- A camera head tilts between two yoke arms. A motor drives one side, and this part carries the other side's bearing.
- Datum: the yoke arm's contact face. Its boss is 30 mm across, with a pilot 13.96 mm across and 1.2 mm high. Four M2.5 screws on a 22 mm circle reach 4.5 mm past the face.
- The bearing, 12 × 21 × 5 mm, lies from 5 to 10 mm beyond the face. Its inner ring is 14.9 mm across.
- The bearing's housing turns with the head and also ends 5 mm from the face; it must not rub.
- A cable passes along the axis in a sleeve, 9 mm outside and 8 mm inside.
- The motor's rotor opposite weighs about 30 g. The yoke should balance.
- Load: 23 N across, in a jolt. Outdoor use, 200 a year.

The load is small; fit and balance decide. In stainless steel the pin weighs about 24 g, close to the 30 g opposite. In aluminium it would be 8 g, and the yoke would need a trim weight. Type 303 turns well and needs no coating that would alter the fits.

Apart from the screw threads, all features are round about one axis, so the pin is turned. The flange is 30 mm across and 4.5 mm thick, with four M2.5 threads right through. Its 14 mm recess is 1.5 mm deep, so the yoke's pilot centres without touching the bottom.

A shoulder, 14.4 mm across and 0.5 mm high, bears on the inner ring only and keeps the flange off the housing. The journal is 12.01 mm across, for a light press fit. A 9 mm bore takes the cable's sleeve and leaves a 1.5 mm wall under the bearing.

The model, in OpenSCAD:

```openscad
// Idler pin.

$fn = 96;

GM_L = 22;
GM_BORE = 9;
GM_ROTOR_PCD = 22;
GM_ROTOR_PILOT = 14;
PILOT_H = 1.2;
YOKE_BOSS_D = 30;
IDLER = [12, 21, 5];
IDLER_L = 17;
PIN_FLANGE_T = 4.5;
PIN_SHOULDER_D = 14.4;
BEARING_GRIP = 0.01;
eps = 0.01;

module bolt_circle(d, count = 4, start = 45) {
    for (k = [0 : count - 1])
        rotate([0, 0, start + 360 * k / count])
            translate([d / 2, 0, 0])
                children();
}

// Offers the yoke the same face as the tilt motor's rotor. That contact face is at z = 22, and the pin reaches down from it to z = 12.
module idler_pin() {
    journal = (IDLER[0] + BEARING_GRIP) / 2;
    tip = IDLER_L - IDLER[2];
    back = GM_L - PIN_FLANGE_T;
    recess = GM_ROTOR_PILOT / 2;

    difference() {
        rotate_extrude()
            polygon([
                [GM_BORE / 2, tip],
                [journal - 0.3, tip],
                [journal, tip + 0.3],
                [journal, IDLER_L],
                [PIN_SHOULDER_D / 2, IDLER_L],
                [PIN_SHOULDER_D / 2, back],
                [YOKE_BOSS_D / 2, back],
                [YOKE_BOSS_D / 2, GM_L],
                [recess + 0.3, GM_L],
                [recess, GM_L - 0.3],
                [recess, GM_L - PILOT_H - 0.3],
                [GM_BORE / 2, GM_L - PILOT_H - 0.3]
            ]);

        bolt_circle(GM_ROTOR_PCD)
            translate([0, 0, back - eps])
                cylinder(d = 2.5, h = PIN_FLANGE_T + 2 * eps);
    }
}

idler_pin();
```
